Fingers must be kept from a motor pulley and the lower part of its belt in a winding machine. Datum: motor shaft axis at the front face of the motor's bracket; x across, y forward, z up.

- Bracket: 12 mm steel plate, x ±98, top edge at z 80. It can take threads.
- Pulley: 99.4 mm over its flanges, from y 8 to y 41.
- The belt rises to two small pulleys at x ±27.5, z 153.
- A plate wall closes the front at y 77.
- Above, another guard has its underside at z 109, with an opening x ±72 for the belt. A tongue of it, x ±70, hangs behind the bracket's top edge from z 82.5 upward, its front face at y -11.5.
- The guard is fitted from the front, after the pulley and before the bracket goes into the machine.
- No load but a knock by hand. 150 a year.

The wall, the bracket and the upper guard already close three sides, so this part only needs a floor and two sides. I bend it from 1.5 mm DC01 as a trough open at the top, which suits 150 a year without tooling.

It is 140 mm wide outside and its floor lies at z -70. That leaves 18.8 mm from the sheet to the pulley's flanges, below and at the sides. The floor's corners are cut off at 45° by 18 mm. The front edge stops 1 mm before the wall and the rim 1 mm under the upper guard.

Two ears, 40 mm high, are bent outward onto the bracket, with an M4 screw each at x ±86. Elsewhere the sides stop 4.5 mm short of the bracket. Above the bracket's top edge they reach back to y -10, 1.5 mm from the tongue, so that no finger gets in at that corner.

The part in build123d (millimetres):

```python
"""Motor belt guard.

It is drawn in the machine's sizes, with y to the rear and the brief's datum at (0, 499, 790).
The result's origin is the middle of its underside, in the brief's terms x 0, y 33, z -70; its y still runs to the rear.
"""

import functools
from typing import NamedTuple
from build123d import *

RIGHT = (1, 0, 0)
BACK = (0, 1, 0)
FRONT = (0, -1, 0)
UP = (0, 0, 1)


def pm(half, centre=0):
    return (centre - half, centre + half)


def mid(span):
    return (span[0] + span[1]) / 2


def size(span):
    return span[1] - span[0]


def grid(*axes):
    """Every point with one value from each axis; an axis is a number or a list of them."""
    points = [()]
    for values in axes:
        points = [(*p, v) for p in points for v in (values if isinstance(values, (list, tuple)) else [values])]
    return points


def facing(at, way, x_way=None):
    """The place whose z axis points along way."""
    return Location(Plane(origin=at, x_dir=x_way or (BACK if way[0] else RIGHT), z_dir=way))


class Screws(NamedTuple):
    """A screw pattern. at: where each thread begins; way: toward the head; grip: what is clamped; sink: counterbore depth."""

    standard: str
    d: float
    length: float
    grip: float
    way: tuple
    at: list
    sink: float = 0


BUTTON = "ISO7380"
GRUB = "ISO4026"
PITCH = {3: 0.5, 4: 0.7, 5: 0.8, 6: 1, 8: 1.25, 10: 1.5, 16: 2}
CLEARANCE = {3: 3.4, 4: 4.5, 5: 5.5, 6: 6.6, 8: 9, 10: 11}
COUNTERBORE = {3: 6.5, 4: 8, 5: 10, 6: 11, 8: 15, 10: 18}
SHEET = 1.5
FRONT_WALL_Y = (402, 422)
BELT_ROOM = (510, 901)
MOTOR_HEIGHT = 790
MOTOR_BRACKET_X = pm(98)
MOTOR_BRACKET_Y = (499, 599)
MOTOR_BRACKET_TOP = 870
GUARD_GAP = 2.5
ROW_GUARD_Y = (FRONT_WALL_Y[1] + 1, BELT_ROOM[0] + 2)
ROW_GUARD_FLOOR = 899
MOTOR_GUARD_X, MOTOR_GUARD_Z = pm(70), (720, ROW_GUARD_FLOOR - 1)
MOTOR_GUARD_SCREWS = Screws(BUTTON, 4, 8, SHEET, FRONT, grid(pm(86), MOTOR_BRACKET_Y[0], MOTOR_HEIGHT))
CUT = Mode.SUBTRACT
WAY = {"x": RIGHT, "y": BACK, "z": UP}


def section_plane(axis, at):
    return {"x": Plane.YZ.offset(at), "y": Plane.XZ.offset(-at), "z": Plane.XY.offset(at)}[axis]


def block(xs, ys, zs, mode=Mode.ADD):
    with Locations((mid(xs), mid(ys), mid(zs))):
        Box(abs(size(xs)), abs(size(ys)), abs(size(zs)), mode=mode)


def prism(axis, span, corners, mode=Mode.ADD):
    """An outline of corners (u, v) or (u, v, radius), extruded."""
    with BuildSketch(section_plane(axis, span[0])) as section:
        Polygon(*[c[:2] for c in corners], align=None)
        for u, v, radius in (c for c in corners if len(c) == 3):
            fillet(section.vertices().sort_by_distance((u, v, 0))[0], radius)
    extrude(section.sketch, size(span), WAY[axis], mode=mode)


def boss(axis, span, d, at=(0, 0), mode=Mode.ADD):
    with BuildSketch(section_plane(axis, span[0])) as section, Locations(*(at if isinstance(at, list) else [at])):
        Circle(d / 2)
    extrude(section.sketch, size(span), WAY[axis], mode=mode)


def beside(path, distance):
    """The line that runs at a distance to the left of a path."""
    normals = [Vector(a[1] - b[1], b[0] - a[0]).normalized() for a, b in zip(path, path[1:])]
    shifts = [(m + n) * (distance / (1 + m.dot(n))) for m, n in zip(normals[:1] + normals, normals + normals[-1:])]
    return [(u + shift.X, v + shift.Y) for (u, v), shift in zip(path, shifts)]


def folded(axis, span, path, thickness, radius=None):
    """Sheet that lies to the left of a path, bent at each corner to an inside radius, as a rule one thickness."""
    near, far, radius = list(path), beside(path, thickness), radius or thickness
    for k, (a, b, c) in enumerate(zip(path, path[1:], path[2:]), 1):
        turns_left = (b[0] - a[0]) * (c[1] - b[1]) > (b[1] - a[1]) * (c[0] - b[0])
        near[k] += (radius + thickness * turns_left,)
        far[k] += (radius + thickness * (not turns_left),)
    prism(axis, span, near + far[::-1])


@functools.cache
def screw_hole(standard, d, length, grip, sink):
    """Counterbore, clearance hole, thread two pitches past the tip, and the tap drill two pitches further."""
    tapped_to = grip - length - 2 * PITCH[d]
    with BuildPart() as hole:
        if standard == GRUB:
            boss("z", (-length - 1, sink), d)
        else:
            boss("z", (tapped_to, 0), d)
            boss("z", (tapped_to - 2 * PITCH[d], tapped_to), round(d - PITCH[d], 1))
            boss("z", (0, grip), CLEARANCE[d])
            if sink:
                boss("z", (grip, grip + sink), COUNTERBORE[d])
    return hole.part


def holes(*patterns, frame=Location()):
    """What a piece has of each screw pattern: clearance where it is clamped, thread where it takes the screw."""
    for screws in patterns:
        hole = screw_hole(*screws[:4], screws.sink)
        with Locations(*[frame * facing(at, screws.way) for at in screws.at]):
            add(hole, mode=CUT)


def done(builder, threads=(), datum=Vector()):
    """A piece that stands around its own origin, with its threads."""
    piece = builder.part
    piece.datum = datum
    piece.threads = [{**t, "from": tuple(t["from"] - datum), "to": tuple(t["to"] - datum)} for t in threads]
    return piece


def centred(builder, threads=()):
    """A piece drawn from the machine's sizes gets its origin in the middle of its underside; datum is where that lies in the machine."""
    box = builder.part.bounding_box()
    datum = Vector(round(box.center().X, 1), round(box.center().Y, 1), round(box.min.Z, 1))
    with BuildPart() as piece, Locations(-datum):
        add(builder.part)
    return done(piece, threads, datum)


seat, inside, (floor, rim) = MOTOR_BRACKET_Y[0], MOTOR_GUARD_X[1] - SHEET, MOTOR_GUARD_Z
half = [(MOTOR_GUARD_X[1] - 18, floor), (MOTOR_GUARD_X[1], floor + 18), (MOTOR_GUARD_X[1], rim)]
with BuildPart() as p:
    folded("z", pm(20, MOTOR_HEIGHT), [(MOTOR_BRACKET_X[1], seat), (inside, seat), (inside, ROW_GUARD_Y[0])], SHEET)
    mirror(about=Plane.YZ)
    folded("y", (ROW_GUARD_Y[0], seat - 3 * SHEET), [(-x, z) for x, z in half[::-1]] + half, SHEET)
    for x in pm(inside + SHEET / 2):  # over the bracket, the sides reach back to 1.5 mm from the upper guard's tongue
        block(pm(SHEET / 2, x), (seat - 3 * SHEET, ROW_GUARD_Y[1] - 2 * SHEET), (MOTOR_BRACKET_TOP + GUARD_GAP, rim))
    holes(MOTOR_GUARD_SCREWS)

result = centred(p)
```
